We need the lowest plate of a small quadcopter, 300 a year. It clamps four arm roots, 6 mm thick, against a 2 mm deck above them, and it carries the camera cage at the nose.

Datum: a point on the centre line, nose toward -x, sizes in mm.
- Arm screws, M3: (-36.8, ±15.0), (-33.9, ±5.4), (21.8, ±13.6), (13.9, ±6.0).
- Cage standoffs, 5 across, M3: (-97, ±13.5), (-56, ±13.5).
- Two camera cheeks, 2 thick, inner faces at y = ±9.5. Each has a tab 11.96 long centred on x = -76.5 that must not rock.
- Board screws in the deck at (-45.25, ±15.25) and (-14.75, ±15.25) must be reachable from below with a 2 mm key.

Each rotor lifts 20 N, the front ones 120.5 from the centre line and the rear ones 106. Left and right arms only butt, so the plates carry the bending across. It lands on grass and gravel. Keep it light.

The plate is the tension skin under the arms. With 8.25 mm between the mid-planes of plate and deck, a rear rotor puts 20 x 106 / 8.25 = 257 N into it. Behind the rear window 18 mm of plate is left at the centre line: 257 / (18 x 2.5) = 5.7 MPa. So 2.5 mm of 6061-T6 is ample, and two windows, 12 and 13 mm wide, take out metal along the middle.

It is routed from sheet and anodised. A round cutter can't leave a square slot end, so each tab slot has a relief across both ends. That gives a true 12.0 mm length, 0.04 more than the tab. The slot's inner wall lies on the cheek's inner face.

Two 3.2 mm holes pass the key to the front board screws. Behind them the plate narrows to 23 mm, which leaves the rear pair open. Arm holes are 3.1 mm, closer than the 3.2 mm standoff holes.

CAD program (CadQuery, mm):

```python
"""Bottom plate."""

import math
import cadquery as cq

BOTTOM_T = 2.5
FRONT_MOTOR, REAR_MOTOR = (-68, -120.5), (117.5, -106)
FRONT_HEADING, REAR_HEADING = -106.5, -44
NOSE_X, CAGE_X, CAGE_Y = -97, -56, 13.5
STACK_X = -30
STACK_PITCH = 30.5  # standard 30.5 x 30.5 M3 board pattern
M3_CLEAR = 3.2
FRONT_SCREWS, REAR_SCREWS = (-110, -120), (-133, -144)
ARM_BOLT = 3.1
BOTTOM_EDGE = [(-91, 0, 4), (-100.5, 10, 3), (-100.5, 17, 3.5), (-92, 17, 4), (-89, 16.3, 4), (-64, 16.3, 4), (-61, 17.7, 4), (-53, 17.7, 4), (-50, 20, 3), (-33, 20, 4), (-25, 11.5, 6), (6, 11.5, 8), (19, 19, 4), (27.5, 18, 4), (29, 9, 4), (22, 3, 3)]
BOTTOM_WINDOWS = [(-84, -58, 12), (-25, 4, 13)]  # from, to, width
WINDOW_R = 3.5
CAMERA_W = 19
TAB_X = -76.5
TAB_L = 12
SLOT_W = 2.2


def outline(corners):
    """A closed wire through corners (x, y, radius), each rounded by a tangent arc."""
    points, ends = [cq.Vector(x, y) for x, y, _ in corners], []
    for k, (corner, (_, _, radius)) in enumerate(zip(points, corners)):
        back, on = (points[k - 1] - corner).normalized(), (points[(k + 1) % len(points)] - corner).normalized()
        run = radius * math.tan(math.acos(max(-1, min(1, -back.dot(on)))) / 2)
        ends.append((corner + back * run, corner + on * run))
    wire = cq.Workplane("XY").moveTo(ends[-1][1].x, ends[-1][1].y)
    for start, end in ends:
        wire = wire.lineTo(start.x, start.y).tangentArcPoint((end.x, end.y), relative=False)
    return wire.close()


def both_sides(half):
    return half + [(x, -y, r) for x, y, r in reversed(half) if y]


def pair(x, y):
    return [(x, -y), (x, y)]


def square(x):
    return pair(x - STACK_PITCH / 2, STACK_PITCH / 2) + pair(x + STACK_PITCH / 2, STACK_PITCH / 2)


def on_arm(motor, heading, along, across=0):
    c, s = math.cos(math.radians(heading)), math.sin(math.radians(heading))
    return motor[0] + along * c - across * s, motor[1] + along * s + across * c


CAGE_POSTS = pair(NOSE_X, CAGE_Y) + pair(CAGE_X, CAGE_Y)
STACK_HOLES = square(STACK_X)
ARM_HOLES = [p for motor, heading, screws in ((FRONT_MOTOR, FRONT_HEADING, FRONT_SCREWS), (REAR_MOTOR, REAR_HEADING, REAR_SCREWS)) for u in screws for x, y in [on_arm(motor, heading, u)] for p in pair(x, -y)]


def tab_slots():
    """Square-ended by a cutter relief across each end; the inner wall lies on the cheek"""
    y = (CAMERA_W + SLOT_W) / 2
    reach = (TAB_L - SLOT_W) / 2
    reliefs = (
        cq.Workplane("XY")
        .pushPoints(pair(TAB_X - reach, y) + pair(TAB_X + reach, y))
        .slot2D(2 * SLOT_W, SLOT_W, 90)
        .extrude(BOTTOM_T)
    )
    return (
        cq.Workplane("XY")
        .pushPoints(pair(TAB_X, y))
        .rect(TAB_L - SLOT_W, SLOT_W)
        .extrude(BOTTOM_T)
        .union(reliefs)
    )


plate = outline(both_sides(BOTTOM_EDGE)).extrude(BOTTOM_T).cut(tab_slots())

for start, end, width in BOTTOM_WINDOWS:
    window = (
        cq.Workplane("XY")
        .box(end - start, width, BOTTOM_T, centered=(True, True, False))
        .edges("|Z")
        .fillet(WINDOW_R)
        .translate(((start + end) / 2, 0, 0))
    )
    plate = plate.cut(window)

result = (
    plate.faces(">Z")
    .workplane(origin=(0, 0, BOTTOM_T))
    .pushPoints(CAGE_POSTS + STACK_HOLES[:2])  # the last two pass a key to the stack screws
    .hole(M3_CLEAR)
    .faces(">Z")
    .workplane(origin=(0, 0, BOTTOM_T))
    .pushPoints(ARM_HOLES)
    .hole(ARM_BOLT)
)
```
